Telescopic shear handles need an end piece on the inner tube that guides it inside the outer one and stops it from being pulled right out. Measure from the inner tube's rear end face. Its bore is 28 x 18 mm, a flat oval, and a 3 mm cross pin passes through the flat walls 7 mm ahead of that face, standing 0.5 mm out of each. The outer tube's bore is 32.4 x 22.4 mm. At full extension a lining about 0.65 mm thick at its end, close round the 30 x 20 mm inner tube, strikes this piece from the front with up to 700 N. Slots 4 mm wide, running 10 mm in from the lining's end, let it pass over the pin's ends. The hand's bending adds 370 N sideways. It slides dry, with some grit and damp, and 200,000 are needed a year.

It has to slide on a coated steel tube without grease, so it is moulded in acetal. The head is 6 mm long and 32.1 x 22.1 mm at its front. That leaves 0.15 mm a side in the outer tube, and its rim covers the whole end of the lining. It also stands higher than the cross pin's ends, so the pin cannot scrape.

A 13 mm spigot reaches into the inner tube with 0.1 mm of play a side at its root and carries the pin hole. Its walls are about 2 mm thick at the pin. 700 N on two walls of 2 x 3 mm is 58 MPa, close to what acetal bears, so this is a place to test.

The plug is hollow from the rear, which avoids a thick lump that would sink. Head, spigot and hollow all taper along the tube's axis, so it draws from a simple mould with one side pin for the hole.

The model, in CadQuery:

```python
"""Stop plug. Its head slides in the outer tube, and meets the lining's end when the outer tube is pulled right out"""

import cadquery as cq

snug = 0.1
tube_w = 30
tube_h = 20
inner_wall = 1
stop_head, stop_spigot, stop_wall, stop_pin_x, stop_pin_d = 6, 13, 2, 7, 3
outer = 2
outer_wall = 0.8
liner = outer - outer_wall - snug


def ovals(start, end):
    """A solid through ovals at (x, stand-off)."""
    (x0, off0), (x1, off1) = start, end
    return (
        cq.Workplane("YZ", origin=(x0, 0, 0))
        .slot2D(tube_w + 2 * off0, tube_h + 2 * off0)
        .workplane(offset=x1 - x0)
        .slot2D(tube_w + 2 * off1, tube_h + 2 * off1)
        .loft(ruled=True)
    )


def stop_room():
    return ovals((stop_spigot - stop_wall, -inner_wall - stop_wall - 0.3), (-stop_head, -inner_wall - stop_wall))


pin_hole = (
    cq.Workplane("XY")
    .moveTo(stop_pin_x, 0)
    .circle(stop_pin_d / 2)
    .extrude(tube_h, both=True)
)

plug = (
    ovals((0, liner - 0.05), (-stop_head, liner - 0.15))
    .union(ovals((0, -inner_wall - snug), (stop_spigot, -inner_wall - snug - 0.15)))
    .cut(stop_room())
    .cut(pin_hole)
)

result = plug
```
